The lift motor of a spraying drone needs a shaft on which its outer rotor turns; 4,800 a year. Heights are from the lower face of the lower bearing, upward.

Two 6002 bearings, 15 mm bore and 9 wide, sit at 0 to 9 and 36 to 45, their inner rings 20.4 mm outside. A loose spacer lies between them. The rotor's hub, bored to 14.97, is pressed on from 45 to 64. On it lies the propeller's clamp, 13 thick, with a 10 mm bore to be centred by this shaft. A thick washer for an M6 screw covers the clamp. Underneath, the arm tube leaves 12 mm free.

The propeller pulls up with 490 N at most, at up to 2,700 rpm. Torque passes from rotor to clamp directly, outside this part. Cooling air brings in damp and spray. The rotor has to come off for a bearing change.

No torque passes through the shaft, and the inner rings turn with it, so its surface needs accuracy more than hardness. Free-cutting 303 stainless is turned from bar and ground on the bearing seat.

The seat is 15.01 mm, a light press in the bearings and 0.04 mm of interference in the hub. Below it a head, 19 mm across and 3 thick, bears on the lower inner ring without reaching the outer one. Lift pulls the head against that bearing. A grinding wheel can't leave a sharp corner between seat and head, and the ring clears a radius of only 0.3 mm there. So a relief groove, 2 mm wide and 0.2 deep, is turned into the seat against the head, and the wheel runs out in it. The lower ring still has 7 of its 9 mm on the seat.

Above the seat a 9.96 mm pilot centres the clamp. It ends at 76.5, half a millimetre under the clamp's top, so the washer presses on the clamp. An M6 thread, 14 deep, takes the screw that draws hub, rings and spacer together against the head.

The thread leaves 50 mm² in the pilot: 490 / 50 = 10 MPa from lift. The screw's own pull is far greater. At 6 N m it is about 6 / (0.2 × 0.006) = 5,000 N, and with lift (5,000 + 490) / 50 = 110 MPa, against the 190 MPa at which soft 303 may yield. So the screw is tightened to 6 N m and no more: the 17 N m that a class 12.9 screw would bear makes 280 MPa, and could stretch the pilot. With the blades and their upper clamp off, taking out that one screw frees the hub for pulling.

The model, in build123d:

```python
"""Motor shaft. Thrust pulls its head against the lower bearing. A guide pin in its tapped end centres the rotor on its way over the stator."""

from build123d import *

PIN_PLAY = 0.04
SHAFT_D = 15
PILOT_D = 10
SHAFT_SEAT = 15.01
RELIEF_W, RELIEF_DEPTH = 2, 0.2  # a groove in the seat against the head, where the grinding wheel runs out
CAP_TOP = 64
CLAMP_T = 13
Z = Vector(0, 0, 1)
CUT = Mode.SUBTRACT
PITCH = {3: 0.5, 4: 0.7, 5: 0.8, 6: 1, 8: 1.25}


def outline(points, r=0, plane=Plane.XY):
    """A sketch of a polygon with its corners rounded."""
    turn = sum(a[0] * b[1] - a[1] * b[0] for a, b in zip(points, [*points[1:], points[0]]))
    with BuildSketch(plane) as sketch:
        Polygon(*(points if turn > 0 else points[::-1]), align=None)
        if r:
            fillet(sketch.vertices(), r)
    return sketch.sketch


def turned(profile, r=0):
    """A profile of (radius, height) revolved about Z."""
    with BuildPart() as part:
        revolve(outline(profile, r, Plane.XZ), Axis.Z)
    return part.part


def hole(at, along, d, depth, ream=None):
    return dict(at=tuple(at), along=tuple(along), d=d, depth=depth, **({"ream": ream} if ream else {}))


def tapped(at, along, m, length, fine=None):
    pitch = fine or PITCH[m]
    return dict(hole(at, along, round(m - pitch, 2), length + 3 * pitch), tap=m, tap_depth=length, **({"pitch": fine} if fine else {}))


def drilled(holes):
    """What the drills, reamers and taps of a list of holes take away."""
    tools = []
    for h in holes:
        r, big, depth = h.get("ream", h["d"]) / 2, h.get("tap", 0) / 2, h["depth"]
        sink = h.get("countersink", 0) / 2
        wall = [(big, 0), (big, h["tap_depth"]), (r, h["tap_depth"])] if big else [(sink, 0), (r, sink - r)] if sink else [(r, 0)]
        tools.append(turned([(0, 0), *wall, (r, depth), (0, depth + 0.6 * r)]).moved(Plane(h["at"], z_dir=h["along"]).location))
    return tools


SHAFT_TOP = CAP_TOP + CLAMP_T - 0.5
SHAFT_PROFILE = [((PILOT_D - PIN_PLAY) / 2 - 0.5, SHAFT_TOP), ((PILOT_D - PIN_PLAY) / 2, SHAFT_TOP - 0.5), ((PILOT_D - PIN_PLAY) / 2, CAP_TOP - 0.5), (SHAFT_D / 2 - 0.5, CAP_TOP - 0.5),
                 (SHAFT_SEAT / 2, CAP_TOP - 1), (SHAFT_SEAT / 2, RELIEF_W), (SHAFT_SEAT / 2 - RELIEF_DEPTH, RELIEF_W - RELIEF_DEPTH),
                 (SHAFT_SEAT / 2 - RELIEF_DEPTH, 0), (9.5, 0), (9.5, -3)]
SHAFT_HOLES = [tapped((0, 0, SHAFT_TOP), -Z, 6, 14)]

with BuildPart() as part:
    add(turned([(0, SHAFT_TOP), *SHAFT_PROFILE, (0, -3)]))
    add(drilled(SHAFT_HOLES), mode=CUT)

result = part.part
```
